- One of two identical cheeks that hold and shield the pilot's camera at a racing quadcopter's nose; 2,000 a year.
- Datum: craft's axis and underside; y runs aft, z up.
- Bottom plate: z 0 to 3, with slots 6.25 by 2.75 mm centred at y = −30 and −53.
- Top plate: z 33 to 35, with the same slot at y = −27 and an open slot whose rear end is at y = −36.9.
- The cheeks stand 20 mm apart. An M3 spacer ties them at y −48, z 37.5.
- Camera pivot: M2 screw at y −47, z 18. A second M2 screw sits 6.5 mm behind it when the camera is level.
- The camera tilts from level to 45° up, set by hand, and must hold and stop there.
- Camera mass 9 g; its front is 22.6 mm high and 12 mm ahead of the pivot. Nose-first crashes are common.

Both cheeks can be one flat part, because every hole passes straight through. It is routed from 2.5 mm phenolic laminate, which slips into the 2.75 mm slots.

Two feet drop into the bottom plate and stop 0.3 mm short of its underside. At the top, one tab enters the closed slot. A step at y = −37 lets the nose pass up through the open one. The two plates therefore trap the cheek, with no screw into either. Holes of 0.85 mm radius relieve the tab roots so that the shoulders seat fully.

The camera needs one round hole and an arc slot of 6.5 mm radius behind it. The slot's ends are the stops at 0 and 45°, and tightening the screws clamps any angle between.

The nose reaches about y = −65 and rises to z = 42.6, around the spacer. With the front edge 4 mm further back, the camera's upper edge when level, and its lower edge at steep tilt, would stand 1 to 3 mm ahead and take a nose-first blow before the cheek does. Here the camera stays at least 1 mm behind the edge at every tilt. The price is that a wide lens sees more of the cheeks at the sides of its picture.

CAD program (CadQuery, mm):

```python
"""Side plate. Flat: its x and y are the craft's y and z."""

import math
import cadquery as cq

BOTTOM_T, ARM_T, CLAMP_T, TOP_T, SIDE_T = 3, 5, 2, 2, 2.5
MAIN_STANDOFF = 23
ARM_TOP = BOTTOM_T + ARM_T
CLAMP_TOP = ARM_TOP + CLAMP_T
TOP_Z = CLAMP_TOP + MAIN_STANDOFF
DECK_Z = TOP_Z + TOP_T
M3_CLEAR, M2_CLEAR = 3.2, 2.2
TAB = 6
RELIEF_R = 0.85  # the roots of the tabs and the step are relieved for the cutter
TOP_TAB_Y, HOOK_Y = -27, -37
FOOT_TABS_Y = (-30, -53)
CROSS_AT = (-48, 37.5)  # y, z of the cross standoff
PIVOT = (-47, 18)  # y, z of the camera's axis
SIDE_FRONT = [(-60, BOTTOM_T, 1), (-66, 13, 15), (-61, 31, 20), (-52, 43, 5), (-45, 42, 5), (-40.5, DECK_Z, 3)]  # ahead of the camera at every tilt
SIDE_BACK = -23
SIDE_WINDOW = [(-35, 9, 2), (-28, 9, 2), (-28, 27, 2), (-39, 27, 2), (-35, 19, 6)]
CAMERA_MOST = 45
LOCK_R = 6.5


def outline(corners):
    """A closed wire from corners (x, y, radius), each rounded by a tangent arc."""
    points, ends = [cq.Vector(x, y) for x, y, _ in corners], []
    for k, (_, _, radius) in enumerate(corners):
        p = points[k]
        back, on = (points[k - 1] - p).normalized(), (points[(k + 1) % len(points)] - p).normalized()
        half = math.acos(back.dot(on)) / 2
        run = radius / math.tan(half)
        ends.append((p + back * run, p + (back + on).normalized() * (radius / math.sin(half) - radius), p + on * run))
    wire = cq.Workplane("XY").moveTo(ends[-1][2].x, ends[-1][2].y)
    for (first, middle, last), (_, _, radius) in zip(ends, corners):
        wire = wire.lineTo(first.x, first.y)
        if radius:
            wire = wire.threePointArc((middle.x, middle.y), (last.x, last.y))
    return wire.close()


def polar(radius, angle):
    """The point at a radius and an angle in degrees."""
    return radius * math.cos(math.radians(angle)), radius * math.sin(math.radians(angle))


top = [(HOOK_Y, DECK_Z, 0), (HOOK_Y, TOP_Z, 0), (TOP_TAB_Y - TAB / 2, TOP_Z, 0), (TOP_TAB_Y - TAB / 2, DECK_Z - 0.2, 0.4), (TOP_TAB_Y + TAB / 2, DECK_Z - 0.2, 0.4), (TOP_TAB_Y + TAB / 2, TOP_Z, 0)]
back = [(SIDE_BACK + 1, TOP_Z, 0.4), (SIDE_BACK, TOP_Z - 6, 5), (SIDE_BACK, BOTTOM_T, 1)]
feet = [c for y in FOOT_TABS_Y for c in ((y + TAB / 2, BOTTOM_T, 0), (y + TAB / 2, 0.3, 0.4), (y - TAB / 2, 0.3, 0.4), (y - TAB / 2, BOTTOM_T, 0))]
inset = 0.6 * RELIEF_R
roots = [(y + side * (TAB / 2 + inset), BOTTOM_T - inset) for y in FOOT_TABS_Y for side in (-1, 1)]
roots += [(x, TOP_Z + inset) for x in (HOOK_Y + inset, TOP_TAB_Y - TAB / 2 - inset, TOP_TAB_Y + TAB / 2 + inset)]

# the curved slot for the camera's lock screw
start, end = 1 - CAMERA_MOST, -1
inner, outer = LOCK_R - M2_CLEAR / 2, LOCK_R + M2_CLEAR / 2
lock_slot = (
    cq.Workplane("XY", origin=(*PIVOT, 0))
    .moveTo(*polar(outer, start))
    .threePointArc(polar(outer, (start + end) / 2), polar(outer, end))
    .tangentArcPoint(polar(inner, end), relative=False)
    .threePointArc(polar(inner, (start + end) / 2), polar(inner, start))
    .tangentArcPoint(polar(outer, start), relative=False)
    .close()
    .extrude(SIDE_T)
)

plate = (
    outline(SIDE_FRONT + top + back + feet)
    .extrude(SIDE_T)
    .cut(outline(SIDE_WINDOW).extrude(SIDE_T))
    .cut(cq.Workplane("XY").pushPoints(roots).circle(RELIEF_R).extrude(SIDE_T))
    .cut(cq.Workplane("XY").pushPoints([CROSS_AT]).circle(M3_CLEAR / 2).extrude(SIDE_T))
    .cut(cq.Workplane("XY").pushPoints([PIVOT]).circle(M2_CLEAR / 2).extrude(SIDE_T))
    .cut(lock_slot)
)

result = plate
```
